- The joint at which a glass-handling tool hangs under a manipulator's forearm, and comes off for service.
- Above: a vertical steel box tube, 80 × 80 mm with 5 mm walls, welded on centrally.
- Below: the tool's flange, 140 mm in diameter and 13 mm thick, with four 11 mm holes on a 116 mm circle, in line with the middles of the box tube's sides. Screws are M10 × 25, from below.
- The tool's bearing housing stands 3 mm above that flange as a pilot, 82 mm in diameter.
- A bundle of air tubes, 10 mm thick, passes down the centre.
- Load: 2.1 kN hanging, with 0.3 kN m of bending from any side.
- Indoors; 200 a year.

The bending loads the worst screw with about 4 × 300 / (4 × 0.116) = 2.6 kN, plus 0.5 kN of weight. That is light for M10, so thread length sets the thickness. The screws reach 25 − 13 = 12 mm past the tool's flange; at 13 mm thick this one gives them all of that, and their tips stay inside.

The disc is S235, turned from a plasma-cut blank and welded to the tube. It matches the tool's 140 mm diameter. The tapped holes face the flat sides of the box tube, so 13 mm remain between a hole's edge and the tube, room for the weld.

A recess of 82.1 mm centres the tool on its pilot. It is 3.5 mm deep for a 3 mm pilot, so the flanges meet face to face. The 66 mm bore passes the air tubes with ease and leaves a ledge inside the tube's 70 mm opening.

The part in OpenSCAD (millimetres):

```openscad
// Forearm flange.

$fn = 192;

TOOL_FLANGE_D = 140;
TOOL_FLANGE_T = 13;
TOOL_PCD = 116;
TOOL_PILOT = 3;
TOOL_BORE = 66;
SWIVEL_D = 82;

edge = 1;
eps = 0.01;

// Half section through (radius, z) points, every outer corner chamfered by edge.
module section() {
    outside = TOOL_FLANGE_D / 2;
    bore = TOOL_BORE / 2;
    pilot = (SWIVEL_D + 0.1) / 2;
    step = TOOL_PILOT + 0.5;

    polygon([
        [outside - edge, 0],
        [outside, edge],
        [outside, TOOL_FLANGE_T - edge],
        [outside - edge, TOOL_FLANGE_T],
        [bore + edge, TOOL_FLANGE_T],
        [bore, TOOL_FLANGE_T - edge],
        [bore, step + edge],
        [bore + edge, step],
        [pilot, step],
        [pilot, edge],
        [pilot + edge, 0]
    ]);
}

module circle_of(pcd, count, start = 0) {
    for (k = [0 : count - 1])
        rotate([0, 0, start + 360 * k / count])
            translate([pcd / 2, 0, 0])
                children();
}

difference() {
    rotate_extrude()
        section();

    circle_of(TOOL_PCD, 4)
        translate([0, 0, -eps])
            cylinder(d = 10, h = TOOL_FLANGE_T + 2 * eps);
}
```
